Back wall of a mains disc player; 20,000 a year. Datum: x from the middle (positive right, seen from the front), z above the shelf, mm. Outer face at y 333; the frame's pads end 1.21 mm before it.

- Frame, M3: x −205, 5, 205, z 18.5
- Cover: inside x ±230.1, z 103.1; lower edge z 8, level with the cabinet's underside; its rear flap laps the outer face down to z 91; 2.9 tapping screws bite at x ±190, z 96
- Heat sink, fitted from inside: fins x −144.4 to −31.6, z 21.5 to 89.5; M3 screws x −151, −25, z 30, 81
- Phono sleeves, 8.3 mm: x 33, 47, 61, z 40, 54; also 156, 36. Block screw, 2.9 mm: 54, 62
- Optical socket, 10 mm square: 198, 34
- Cord bush: hole 10, flats 9, at −177, 33
- Fuse holder: hole 12.7, flats 11.6, at −206, 45

Warm air must escape high up between x 90 and 200. Cord and plugs get tugged.

Every neighbour wants a hole in one flat wall, so I stamp it from 1.21 mm DC01 steel, the gap the frame leaves, and paint it.

The heat sink's window is 116 x 69.4 mm and leaves only about 13 mm of sheet above and below. The top edge is therefore bent 10 mm forward, with an inside radius of one thickness, to stiffen the strip over the window. The lower edge stays flat, held by three frame screws.

Cover holes are 2.2 mm, so 2.9 mm tapping screws cut their own thread. The other screw holes are 3.4 mm. Phono holes are 10 mm, leaving 0.85 mm round each sleeve for the board's position. The cord and fuse holes keep their flats, so neither part can turn when tugged or tightened.

Fourteen slots of 3 x 18 mm, from z 70 to 88, let the warm air out. The panel is 458.8 mm wide, 0.7 mm clear of the cover on each side.

The part in CadQuery (millimetres):

```python
"""Rear panel. Its outer face is at y 0 here, which is y 333 in the player; x and z are the player's."""

import cadquery as cq

WIDTH = 462
HEIGHT = 104
LIFT = 8
CLEAR = 3.4  # hole for an M3 screw
SHEET = 0.91
PLATE = 1.21
COVER_SCREWS = [(-190, 96), (190, 96)]
REAR_SCREWS = [(x, 18.5) for x in (-205, 5, 205)]
SINK_X = -88
SINK_Z = (21.5, 89.5)
FINS = 12
FIN_PITCH = 10
SINK_SCREWS = [(SINK_X + s * 63, z) for s in (-1, 1) for z in (30, 81)]
CORD, FUSE, PHONO_SCREW, COAX, OPTICAL = (-177, 33), (-206, 45), (54, 62), (156, 36), (198, 34)
FLATTED = {CORD: (10, 9), FUSE: (12.7, 11.6)}
PHONOS = [(x, z) for x in (33, 47, 61) for z in (40, 54)]


def around(point, wide, high):
    return point[0] - wide / 2, point[0] + wide / 2, point[1] - high / 2, point[1] + high / 2


def middle(rect):
    return (rect[0] + rect[1]) / 2, (rect[2] + rect[3]) / 2


INSIDE = WIDTH / 2 - SHEET - 0.3
REAR_TOP, REAR_LIP = HEIGHT - SHEET - 0.1, 10
REAR_HOLES = {CLEAR: REAR_SCREWS + SINK_SCREWS + [PHONO_SCREW], 2.2: COVER_SCREWS, 10: PHONOS + [COAX]}
REAR_WINDOWS = [around((SINK_X, sum(SINK_Z) / 2), FINS * FIN_PITCH - 4, SINK_Z[1] - SINK_Z[0] + 1.4), around(OPTICAL, 11, 11),
                *((x, x + 3, 70, 88) for x in range(90, 200, 8))]

# plate with a lip bent forward along the top
panel = (
    cq.Workplane("YZ")
    .moveTo(0, LIFT)
    .lineTo(0, REAR_TOP - 2 * PLATE)
    .tangentArcPoint((-2 * PLATE, REAR_TOP), relative=False)
    .lineTo(-REAR_LIP, REAR_TOP)
    .lineTo(-REAR_LIP, REAR_TOP - PLATE)
    .lineTo(-2 * PLATE, REAR_TOP - PLATE)
    .tangentArcPoint((-PLATE, REAR_TOP - 2 * PLATE), relative=False)
    .lineTo(-PLATE, LIFT)
    .close()
    .extrude(INSIDE - 0.4, both=True)
)

# round holes with two flats
for (x, z), (d, flats) in FLATTED.items():
    flatted = cq.Workplane("XZ").center(x, z).circle(d / 2).extrude(PLATE)
    flatted = flatted.intersect(cq.Workplane("XZ").center(x, z).rect(d + 2, flats).extrude(PLATE))
    panel = panel.cut(flatted)

# windows with rounded corners
for rect in REAR_WINDOWS:
    window = (
        cq.Workplane("XZ")
        .center(*middle(rect))
        .rect(rect[1] - rect[0], rect[3] - rect[2])
        .extrude(PLATE)
        .edges("|Y")
        .fillet(1)
    )
    panel = panel.cut(window)

# round holes
for d, points in REAR_HOLES.items():
    panel = panel.cut(cq.Workplane("XZ").pushPoints(points).circle(d / 2).extrude(PLATE))

result = panel
```
